Between the crank coupling and the forearm tray of an arm trainer there is a gap to bridge, sideways and downward.

- Datum: centre of the coupling's end face; x outward, z up. The face is 36 mm across, with an M8 thread in the middle. It turns freely on bearings, so no torque about x arises.
- The tray's flat underside lies at z -47. It has an M6 thread at x 27 and a fixed 6 mm dowel at x 47 that stands out 5 mm. Staff take the tray off by hand, with a thumb screw.
- A patient may pull the grip toward himself with 250 N. That force acts across the part, at x 82 and z 3.
- The same piece should fit left and right.
- Sweat and cleaning agents reach it.
- 1,200 a year.

Two flat seats at right angles ask for a folded strip: S235, 5 mm thick and 30 mm wide, laser-cut, bent once and zinc-plated.

The grip's pull acts 79.5 mm outside the upright leg and twists it with 250 × 0.0795 = 20 N m. In a 30 × 5 mm section that is about 89 MPa of shear, equal to 154 MPa in tension, against a yield of 235. At 3 mm thickness the shear would be roughly 2.7 times as high, so 5 mm it is.

As the coupling turns freely, one M8 screw through a 9 mm hole is enough at the top. The lower leg has a 6.6 mm hole for the thumb screw and, 20 mm further out, a 6.3 mm hole for the dowel. The dowel stops the tray from swinging round the screw: it takes 250 × 55 / 20 = 690 N.

The piece is symmetrical across its width, so it fits either side when turned round. Both ends are full half-rounds, with no corners to catch a sleeve.

CAD program (CadQuery, mm):

```python
"""Cradle bracket. The origin lies on the coupling's axis, 195 mm inward of its end face; x runs outward and z up."""

import cadquery as cq

PLATE = 3  # thickness of the tray's plate, which lies on the lower leg
CLEAR = {3: 3.4, 4: 4.5, 5: 5.5, 6: 6.6, 8: 9, 10: 11}  # clearance holes, ISO 273 medium
SLEEVE_END = 195
BRACKET_T, BRACKET_W, THUMB_X = 5, 30, 222
DOWEL_X, DOWEL_D = 242, 6
CRADLE_TOP = -44

# the bend's outer corner
x, z = SLEEVE_END, CRADLE_TOP - PLATE - BRACKET_T

# the bent strap, longer than needed at both ends
strap = (
    cq.Workplane("XZ")
    .moveTo(x, 20)
    .lineTo(x, z + 2 * BRACKET_T)
    .tangentArcPoint((x + 2 * BRACKET_T, z), relative=False)
    .lineTo(DOWEL_X + BRACKET_W, z)
    .lineTo(DOWEL_X + BRACKET_W, z + BRACKET_T)
    .lineTo(x + 2 * BRACKET_T, z + BRACKET_T)
    .tangentArcPoint((x + BRACKET_T, z + 2 * BRACKET_T), relative=False)
    .lineTo(x + BRACKET_T, 20)
    .close()
    .extrude(BRACKET_W / 2, both=True)
)

# the upper leg's round end and hole, seen along x
upper = (
    cq.Workplane("YZ")
    .center(0, -50)
    .slot2D(100 + BRACKET_W, BRACKET_W, 90)
    .moveTo(0, 50)
    .circle(CLEAR[8] / 2)
    .extrude(300)
)

# the lower leg's round end and holes, seen from above
lower = (
    cq.Workplane("XY")
    .slot2D(2 * DOWEL_X + BRACKET_W, BRACKET_W)
    .moveTo(THUMB_X, 0)
    .circle(CLEAR[6] / 2)
    .moveTo(DOWEL_X, 0)
    .circle((DOWEL_D + 0.3) / 2)
    .extrude(100, both=True)
)

result = strap.intersect(upper).intersect(lower)
```
